- One end of the balance weight under a surgical arm. It turns with its shaft, slowly, by hand.
- Mass 4 to 5 kg, centred on the shaft. More would overbalance the shoulder; trim plates correct the rest.
- Distances are from the arm's middle plane. The shaft's 40 mm journal ends at 58 mm, with three M8 threads, 19 mm deep, on a 24 mm circle.
- The arm's hub, a drum 166 mm in diameter, ends at 36 mm. The disc should continue its outline without touching.
- A fixed column stands at 132 mm. Screw heads on its shoulder flange come to 119 mm, and as near as 74 mm to the shaft's axis.
- A domed plastic cap, 150 mm in diameter, 7 mm high in the middle and 1.5 mm at the rim, closes the outer face by two M4 screws at radius 50.
- The sterile drape slides over it.
- Made for 200 machines a year.

The outline is set by the hub, so mass is tuned by material. A disc of 166 mm from 38 to 116 mm weighs about 4.4 kg in aluminium. In steel it would weigh about 12.8 kg. It is therefore turned from a slice of 6061 bar and drilled on the mill.

It starts 2 mm clear of the hub. With the cap on it ends at 123 mm, 9 mm from the column. The disc itself ends at 116 mm and passes the screw heads with 3 mm to spare. The cap's rim, at radius 75, also passes over them; the dome is about 1.7 mm high there, which leaves about 1.3 mm.

A recess 40 mm wide and 20 mm deep centres it on the journal and seats on the journal's end. Three M8 screws sit in deep counterbores, with 25 mm of metal under their heads; 40 mm screws then reach 15 mm into the shaft. The counterbores are 15 mm wide and leave nearly 6 mm between them.

The outer edge is rounded to 6 mm for the drape, which leaves a flat of 154 mm for the cap.

CAD program (FreeCAD, mm):

```python
"""Weight disc."""

import math
import FreeCAD as App
import Part
from FreeCAD import Vector

DRUM_D = 166
DRUM_INNER = 38
DRUM_THICK = 78
DRUM_EDGE = 6
DRUM_PCD = 24
DRUM_SEAT = 40
PITCH = {2: 0.4, 2.5: 0.45, 3: 0.5, 4: 0.7, 5: 0.8, 6: 1, 8: 1.25, 10: 1.5, 12: 1.75}
CLEARANCE = {2: 2.4, 2.5: 2.9, 3: 3.4, 4: 4.5, 5: 5.5, 6: 6.6, 8: 9, 10: 11}  # ISO 273
COUNTERBORE = {2: 4.4, 2.5: 5, 3: 6.5, 4: 8, 5: 10, 6: 11, 8: 15, 10: 18}


def circle_of(radius, angles, z):
    return [Vector(radius * math.cos(math.radians(a)), radius * math.sin(math.radians(a)), z) for a in angles]


def tapped(size, depth):
    """The room of a tapped hole along -Z, ending in a 140 degree drill's cone."""
    core = round(size - PITCH[size], 2)
    core_depth = depth + 2 * PITCH[size]
    tip = core / 2 * math.tan(math.radians(20))
    thread = Part.makeCylinder(size / 2, depth, Vector(0, 0, -depth))
    drill = Part.makeCylinder(core / 2, core_depth - depth, Vector(0, 0, -core_depth))
    point = Part.makeCone(0, core / 2, tip, Vector(0, 0, -core_depth - tip))
    return thread.fuse(drill).fuse(point)


def counterbored(size, depth, above):
    """From the face that the head bears on."""
    head = Part.makeCylinder(COUNTERBORE[size] / 2, above)
    shank = Part.makeCylinder(CLEARANCE[size] / 2, depth, Vector(0, 0, -depth))
    return head.fuse(shank)


def cut(shape, form, places):
    for place in places:
        shape = shape.cut(form.translated(place))
    return shape


JOURNAL_END = DRUM_INNER + 20
DRUM_SCREWS = circle_of(DRUM_PCD / 2, (90, 210, 330), JOURNAL_END + 25)
DRUM_OUTER = DRUM_INNER + DRUM_THICK
DRUM_CAP_SCREWS = circle_of(50, (0, 180), DRUM_OUTER)


def cut_drum_holes(disc):
    lead_in = Part.makeCone((DRUM_SEAT + 1) / 2, DRUM_SEAT / 2, 0.5)
    seat = Part.makeCylinder(DRUM_SEAT / 2, JOURNAL_END - DRUM_INNER - 0.5, Vector(0, 0, 0.5))
    disc = cut(disc, lead_in.fuse(seat), [Vector(0, 0, DRUM_INNER)])
    disc = cut(disc, counterbored(8, 26, DRUM_THICK), DRUM_SCREWS)
    return cut(disc, tapped(4, 14), DRUM_CAP_SCREWS)


def weight_disc_blank():
    disc = Part.makeCylinder(DRUM_D / 2, DRUM_THICK, Vector(0, 0, DRUM_INNER))
    disc = disc.makeChamfer(2, [e for e in disc.Edges if abs(e.CenterOfMass.z - DRUM_INNER) < 0.01])
    return disc.makeFillet(DRUM_EDGE, [e for e in disc.Edges if abs(e.CenterOfMass.z - DRUM_OUTER) < 0.01])


result = cut_drum_holes(weight_disc_blank())
Part.show(result)
```
